- Closes a service hatch in the roof of a welding arm's connector box, and carries a small battery board on its underside.
- Datum: centre of the hatch. The opening is 60 mm in x and 152 mm in y, in a flat milled seat.
- Ten M4 threads in the seat: x = ±36 at y = ±24 and ±72, and x = 0 at y = ±82.
- A rubber gasket lies between, 1 mm thick and squeezed to 0.8.
- Board: four M3 spacers below, at (±23, ±33).
- A screw head 30 mm across stands beside the hatch, with its near edge at x = 44.
- IP65, in grinding dust. Opened with hand tools to change cells.
- 400 a year.

This lid has to press evenly on a gasket and hold a light board, so a flat plate is enough. I cut it from 3 mm mild steel by laser and powder coat it; there is nothing to fold.

It measures 84 × 176 mm. That puts a 12 mm land round the opening, with the screws along its middle: each 4.5 mm hole keeps 3.75 mm of land on both sides, so the seal isn't broken at a screw. The long edge at x = 42 stays 2 mm clear of the neighbouring screw head. Between screws 48 mm apart, 3 mm of steel bows little against the soft rubber.

Four 3.4 mm holes take the spacers' screws from above. The board then lifts out with the lid, and the cells can be changed in the open. These four holes lie inside the gasket's ring, with 0.2 mm of air round each M3 screw, so dry screws would let dust and water past the seal, and the box would miss IP65. I therefore have each of these screws put in with neutral-cure silicone under its head, which gives off no acid to the contacts in the box. They stay in when the cells are changed; one that is ever taken out is sealed afresh. Corners are rounded to 8 mm.

CAD program (FreeCAD, mm):

```python
"""Hatch lid, drawn where it lies on the arm: the hatch's centre is at x = -296, y = 0, and the lid's underside at z = 158.3."""

import FreeCAD as App
import Part
from FreeCAD import Vector

GASKET_GAP = 0.8
METRIC = {3: 3.4, 4: 4.5}  # clearance hole diameters


def grid(us, vs):
    return [(u, v) for u in us for v in vs]


def block(u0, u1, v0, v1, radius, z, thickness):
    """A plate with rounded corners that stands on z."""
    plate = Part.makeBox(u1 - u0, v1 - v0, thickness, Vector(u0, v0, z))
    corners = [e for e in plate.Edges if e.BoundBox.ZLength > thickness / 2]
    return plate.makeFillet(radius, corners)


def holes_for(size, spots):
    """A screw pattern's clearance holes in the lid."""
    return [Part.makeCylinder(METRIC[size] / 2, HATCH_THICK + 2, Vector(HATCH_X + u, v, HATCH_FACE + GASKET_GAP - 1)) for u, v in spots]


BOX_HEIGHT = 157
HATCH_X, HATCH_FACE, HATCH_THICK = -296, BOX_HEIGHT + 0.5, 3
HATCH_LID = block(HATCH_X - 42, HATCH_X + 42, -88, 88, 8, HATCH_FACE + GASKET_GAP, HATCH_THICK)
HATCH_SCREWS = holes_for(4, grid((-36, 36), (-72, -24, 24, 72)) + grid([0], (-82, 82)))

# Their holes lie inside the gasket's ring, so each screw goes in with sealant under its head
STANDOFF_SCREWS = holes_for(3, grid((-23, 23), (-33, 33)))

result = HATCH_LID.cut(HATCH_SCREWS + STANDOFF_SCREWS)
Part.show(result)
```
